- One lug sits on each end of a stackable module of up to 40 kg. Two people lift the module by handles hooked into the lugs; afterwards the lug enters the layer above.
- Datum: centre of the lug's seat, y along the module's end, z up.
- Seat: flat painted sheet, 4 mm thick in all. M4 × 10 screws come up through it at y = ±38.
- Handle pins for 5 mm holes cross the lug at y = ±17, z = 7.5.
- The layer above has a slot 12.4 × 138.4 mm with 2 mm corners. Separate guide pins do the locating, so the lug must never touch the slot. Free height: 18 mm.
- Worst load: the whole module on one lug, 392 N.
- Outdoors. 8,000 a year.

At 8,000 a year a long, thin shape with bosses suits die casting in A380, and only the holes need drilling.

The foot is 10.4 × 136.4 mm, so it keeps 1 mm from the slot on every side. A 4.5 mm web rises from it to 13 mm, with four round posts. The two at ±38 mm are threaded M4; the screws reach 6 mm into them. The two at the ends are cored from above, which keeps the sections even. All sides lean 2 to 3°, which frees the casting from the die and gives the slot a narrower top to find.

The 5 mm cross holes go through the web, about 4.1 mm thick there. With the whole module on one lug, each hole takes 196 N: 196 / (5 × 4.1) = 10 MPa of bearing stress, low for this alloy. Above each hole 3 mm of metal remains.

The model, in CadQuery:

```python
"""Stack lug."""

import cadquery as cq

LUG_L = 136
LUG_W = 10
LUG_H = 13
LUG_SCREW = 38
EYE_Y = 17
EYE_Z = 7.5

screws = [(0, -LUG_SCREW), (0, LUG_SCREW)]
ends = [(0, -(LUG_L - LUG_W) / 2), (0, (LUG_L - LUG_W) / 2)]

# foot
outline = cq.Sketch().rect(LUG_W + 0.4, LUG_L + 0.4).vertices().fillet(5)
foot = cq.Workplane("XY").placeSketch(outline).extrude(2.5, taper=3)

# rib and round bosses
rib = (
    cq.Workplane("XY")
    .workplane(offset=2.5)
    .rect(4.5, LUG_L - LUG_W)
    .extrude(LUG_H - 2.5, taper=2)
)
bosses = (
    cq.Workplane("XY")
    .workplane(offset=2.5)
    .pushPoints(screws + ends)
    .circle((LUG_W - 0.4) / 2)
    .extrude(LUG_H - 2.5, taper=2)
)

# drafted blind holes in the end bosses
end_holes = (
    cq.Workplane("XY")
    .workplane(offset=LUG_H)
    .pushPoints(ends)
    .circle(4.5 / 2)
    .extrude(3 - LUG_H, taper=3)
)

screw_holes = cq.Workplane("XY").pushPoints(screws).circle(4 / 2).extrude(LUG_H)

# for the installer's lifting handles
eyes = (
    cq.Workplane("YZ")
    .pushPoints([(-EYE_Y, EYE_Z), (EYE_Y, EYE_Z)])
    .circle(5 / 2)
    .extrude(4, both=True)
)

result = foot.union(rib).union(bosses).cut(end_holes).cut(screw_holes).cut(eyes)
```
